This is the upper half of a toy gearbox 34 mm long and 20 mm wide at the seam. Datum: the output shaft's axis at the nose, x to the tail, z up; the seam is at z = 0.

- **Shaft:** 1.5 mm steel, running in the seam with 0.1 mm play.
- **Motor:** 6 mm diameter, x = 10.7 to 22.7, axis at z = 5.1. It must stay put while the child turns the half over to close it.
- **Gears:** module 0.3, 8 teeth on the motor and 26 on the output shaft. The pinion with its collar is 3.4 mm across, at x = 5.8 to 9.9; the gear is 8.1 mm across, at x = 6.4 to 7.8. Both must turn clear of the shell.
- **Two contact springs:** 4 mm diameter, 10.5 mm long when free, held at 9 mm from x = 20, at y = ±6.1, z = 2. A bare wire must reach their coils from outside at x = 23.6 to 25.5.
- **Lower half:** pins of 1.6 mm at (8, ±6.6) and 1.2 mm at (31.2, ±3.4), 2.5 and 2.1 mm long.
- **Tail fin:** a clip 3 mm wide with a 3.2 mm bore, centred at x = 29, z = 5.

It is opened and closed by hand, without tools. 300,000 a year.

The motor has to stay in an upturned shell, so the seat must snap. I mould the half in ABS with a 1.15 mm skin.

- **Motor seat:** two jaws with barbs that reach 0.35 mm under the can on each side, a spine above it and a stop at each end. Two long windows beside the spine let the mould form the barbs without a slide.
- **Springs:** each lies in a pod 9 mm long, which squeezes it by 1.5 mm so that it cannot rattle. A slot across each pod bares the coils for the wire.
- **Closing:** the holes are 0.1 mm smaller than the pins. Their bosses are slit twice, so they spring open and forgive some moulding scatter, but pin and hole both have it: 0.05 mm either way on each would leave a squeeze of 0 to 0.2 mm, and the loosest pair would not grip. Both diameters must therefore be held to ±0.03 mm, which leaves 0.04 to 0.16 mm.
- **Fin:** a 3.3 mm bar crosses a window 3.4 mm wide, which keeps the 3 mm clip from sliding.
- **Shaft:** half of a 1.6 mm seat at each end, closed by the other half.

The model, in build123d:

```python
"""Motor shell."""

import math
from build123d import *

SPLIT_TIGHT, SPLIT = 0.1, 0.7  # push fits are slit, and spring open by this much on the diameter; the slit's width
DRAFT = 0.7
WALL = 1.15
LEAD_IN = 0.3
BAR = 3.3
DOWEL = 1.6  # pins between two shells
WIRE_D = 1.5  # steel wire of shaft and axle
SEAT_D = WIRE_D + 0.1
EGG = [  # x, half width, height above the shaft, depth below it
    (0, 4.4, 4.4, 4.0), (1.5, 6.2, 6.0, 4.9), (4, 8.1, 7.8, 5.8), (8, 9.5, 9.2, 6.5), (13, 10, 9.8, 6.7),
    (18, 10, 9.8, 6.6), (23, 9.5, 9.4, 6.1), (26.5, 7.9, 8.1, 5.4), (30, 6.1, 6.4, 4.5), (34, 4.0, 4.0, 3.2)]
EGG_L = EGG[-1][0]
SPAN = 46
FIN_BAR, FIN_BAR_L, FIN_WINDOW = (29, 5.0), 6.6, (25.8, 32.3, 3.4)  # x, z; length; from x, to x, width
EAR = [(22.9, 6.6), (22.9, 9.8), (23.7, 9.8), (26.6, 6.6)]  # x, z: beside each wire slot
SPRING_D = 4
SPRING_L = 9
POD_X, POD_Y, POD_SLOT, SLOT_Y = 20, 6.1, (23.6, 25.5), 4.3
SHELL_PINS = [(8, 6.6, DOWEL), (31.2, 3.4, 1.2)]  # x, y, diameter
MOTOR_D = 6
MOTOR_L = 12
MOTOR_X = 10.7
VENT_Y, BARB = 1.2, 0.35
MODULE = 0.3
PINION_TEETH = 8
GEAR_TEETH = 26
MOTOR_Z = MODULE * (PINION_TEETH + GEAR_TEETH) / 2
SIDES = (-1, 1)
SLOPE = math.tan(math.radians(DRAFT))


def patch(x0, x1, y0, y1, z=0, radius=0):
    """A level rectangle, by its edges."""
    with BuildSketch(Plane.XY.offset(z)) as sketch:
        with Locations(((x0 + x1) / 2, (y0 + y1) / 2)):
            if radius:
                RectangleRounded(abs(x1 - x0), abs(y1 - y0), radius)
            else:
                Rectangle(abs(x1 - x0), abs(y1 - y0))
    return sketch.sketch


def outline(plane, *corners):
    with BuildSketch(plane) as sketch:
        with BuildLine():
            Polyline(*corners, close=True)
        make_face()
    return sketch.sketch


def discs(z, diameter, *centres):
    with BuildSketch(Plane.XY.offset(z)) as sketch:
        with Locations(*centres):
            Circle(diameter / 2)
    return sketch.sketch


def rung(x, z, y=0, diameter=BAR):
    """The section of a crosswise bar."""
    with BuildSketch(Plane.XZ.offset(-y)) as sketch:
        with Locations((x, z)):
            Circle(diameter / 2)
    return sketch.sketch


def socket(x, y, z, diameter, depth, lead=LEAD_IN):
    """A round socket with its lead-in, from its mouth at z; a negative depth runs down."""
    r, way = diameter / 2, math.copysign(1, depth)
    with BuildPart() as bore:
        revolve(outline(Plane.XZ, (0, 0), (r + LEAD_IN * 0.7, 0), (r, way * lead), (r, depth), (0, depth)), Axis.Z)
    return Pos(x, y, z) * bore.part


def split_socket(x, y, z, pin, depth, split, reach, *ways):
    """A push-fit socket that springs round its pin: its boss is slit toward each of the angles ways, as deep as split and out to the radius reach."""
    with BuildPart() as bore:
        add(socket(0, 0, 0, pin - SPLIT_TIGHT, depth))
        for angle in ways:
            extrude(Rot(0, 0, angle) * patch(0, reach, -SPLIT / 2, SPLIT / 2), math.copysign(split, depth), taper=DRAFT)
    return Pos(x, y, z) * bore.part


def egg(side, wall=0.0):
    """The upper (side 1) or lower (side -1) half of the gearbox's body or, with a wall, the room in it."""
    sections = []
    for k, row in enumerate(EGG):
        x = row[0] + 0.1 * ((k == len(EGG) - 1) - (k == 0))
        before, after = EGG[max(k - 1, 0)], EGG[min(k + 1, len(EGG) - 1)]
        wide, high = (row[i] - wall * math.hypot(1, (after[i] - before[i]) / (after[0] - before[0])) for i in (1, 2 if side > 0 else 3))
        with BuildSketch(Plane.YZ.offset(x)) as sketch:
            with BuildLine():
                Bezier((wide, 0), (wide, side * high), (0, side * high), weights=[1, 0.5 ** 0.5, 1])
                Bezier((0, side * high), (-wide, side * high), (-wide, 0), weights=[1, 0.5 ** 0.5, 1])
                Line((-wide, 0), (wide, 0))
            make_face()
        sections.append(sketch.sketch)
    with BuildPart() as body:
        loft(sections)
        lean = SLOPE * SPAN / 4
        ends = [(wall, 0), (wall + lean, side * SPAN / 4), (EGG_L - wall - lean, side * SPAN / 4), (EGG_L - wall, 0), (EGG_L / 2, -side)]
        extrude(outline(Plane.XZ, *ends), SPAN, both=True, mode=Mode.INTERSECT)
    return body.part


def arch(x, y, z, radius, foot=0.0):
    """A U section across x, round on top and open toward the seam."""
    with BuildSketch(Plane.YZ.offset(x)) as sketch:
        with BuildLine():
            ThreePointArc((y - radius, z), (y, z + radius), (y + radius, z))
            Polyline((y + radius, z), (y + radius, foot), (y - radius, foot), (y - radius, z))
        make_face()
    return sketch.sketch


def shaft_seat(diameter):
    with BuildSketch(Plane.YZ) as sketch:
        Circle(diameter / 2)
    return sketch.sketch


def spring_pockets():
    with BuildPart() as pockets:
        for side in SIDES:
            extrude(arch(POD_X - 1, side * POD_Y, SPRING_D / 2, SPRING_D / 2 + 0.1, -1), SPRING_L + 2)
        extrude(patch(POD_X, POD_X + SPRING_L, -SPAN, SPAN, SPRING_D + 0.2), -SPRING_D - 2, taper=-DRAFT, mode=Mode.INTERSECT)
    return pockets.part


r, back, pod_end = MOTOR_D / 2, MOTOR_X + MOTOR_L, POD_X + SPRING_L + WALL
jaw, barb = r - 0.02, r - BARB
barb_z = MOTOR_Z - math.sqrt(r ** 2 - barb ** 2)
with BuildPart() as room:
    add(egg(1, WALL))
    # the motor's seat: a spine, two barbed jaws, and a stop at each end
    extrude(patch(MOTOR_X - 0.5, back + 0.5, -VENT_Y, VENT_Y, MOTOR_Z + r), 3, mode=Mode.SUBTRACT)
    for side in SIDES:
        corners = [(jaw, 11), (jaw, MOTOR_Z - 0.4), (barb, barb_z), (barb, barb_z - 0.3), (r + 0.1, barb_z - 1.3), (jaw + 1, barb_z - 1.3), (jaw + 1.11, 11)]
        extrude(outline(Plane.YZ.offset(MOTOR_X + 0.6), *[(side * y, z) for y, z in corners]), MOTOR_L - 1.2, dir=(1, 0, 0), mode=Mode.SUBTRACT)
        extrude(patch(POD_X - 1.2, POD_X + 0.1, side * 5.2, side * 10, 1), 9, taper=-DRAFT, mode=Mode.SUBTRACT)
        extrude(patch(pod_end - 2.2, pod_end, side * 3.05, side * 8, 0), 9, taper=-DRAFT, mode=Mode.SUBTRACT)
        for x, y, d in SHELL_PINS:
            extrude(discs(0, d + 1.9, (x, side * y)), 10, taper=-DRAFT, mode=Mode.SUBTRACT)
    for x in (MOTOR_X - 0.05 - WALL, back + 0.05):
        extrude(patch(x, x + WALL, -r - 1, r + 1, MOTOR_Z + 1.9), 3, mode=Mode.SUBTRACT)
with BuildPart() as pods:
    for side in SIDES:
        extrude(arch(POD_SLOT[0] + 0.5, side * POD_Y, SPRING_D / 2, SPRING_D / 2 + WALL), pod_end - POD_SLOT[0] - 0.5)
    extrude(patch(0, pod_end, -SPAN, SPAN), SPRING_D + 2, taper=DRAFT, mode=Mode.INTERSECT)
    fillet([e for e in pods.edges() if e.center().X > pod_end - 0.2 and e.center().Z > 0.1], 1)
with BuildPart() as shell:
    add(egg(1))
    add(pods.part)
    for side in SIDES:
        extrude(outline(Plane.XZ.offset(-side * (SLOT_Y - 0.15)), *EAR), 1, dir=(0, -side, 0))
    with BuildPart() as ends:  # of the fin's bar, where they stand out of the skin
        extrude(rung(*FIN_BAR), FIN_BAR_L / 2, both=True)
        fillet(ends.edges().filter_by(GeomType.CIRCLE), 0.8)
    add(room.part, mode=Mode.SUBTRACT)
    add(spring_pockets(), mode=Mode.SUBTRACT)
    # windows: nose, pinion, the two over the motor, the wire slots and the one for the fin
    with BuildSketch(Plane.XY.offset(2.5)) as windows:
        with Locations((2.9, 0)):
            Rectangle(2.2, 3.8)
        with BuildLine():
            ThreePointArc((5.3, -3.5), (8.3, 0), (5.3, 3.5))
            Line((5.3, 3.5), (5.3, -3.5))
        make_face()
    extrude(windows.sketch, 9, mode=Mode.SUBTRACT)
    for side in SIDES:
        extrude(patch(MOTOR_X + 0.3, back - 0.3, side * VENT_Y, side * jaw, MOTOR_Z), 6, taper=-DRAFT, mode=Mode.SUBTRACT)
        extrude(patch(*POD_SLOT, side * SLOT_Y, side * 12, -1), 12, taper=-DRAFT, mode=Mode.SUBTRACT)
        for x, y, d in SHELL_PINS:
            add(split_socket(x, side * y, 0, d, d + 1.2, d + 1.2, d / 2 + 1.3, -90 * side - 65, -90 * side + 65), mode=Mode.SUBTRACT)
    x0, x1, wide = FIN_WINDOW
    extrude(patch(x0, x1, -wide / 2, wide / 2, 1.5), 9, mode=Mode.SUBTRACT)
    extrude(rung(*FIN_BAR), wide / 2 + 0.7, both=True)
    extrude(shaft_seat(SEAT_D), EGG_L, mode=Mode.SUBTRACT)

result = shell.part
```
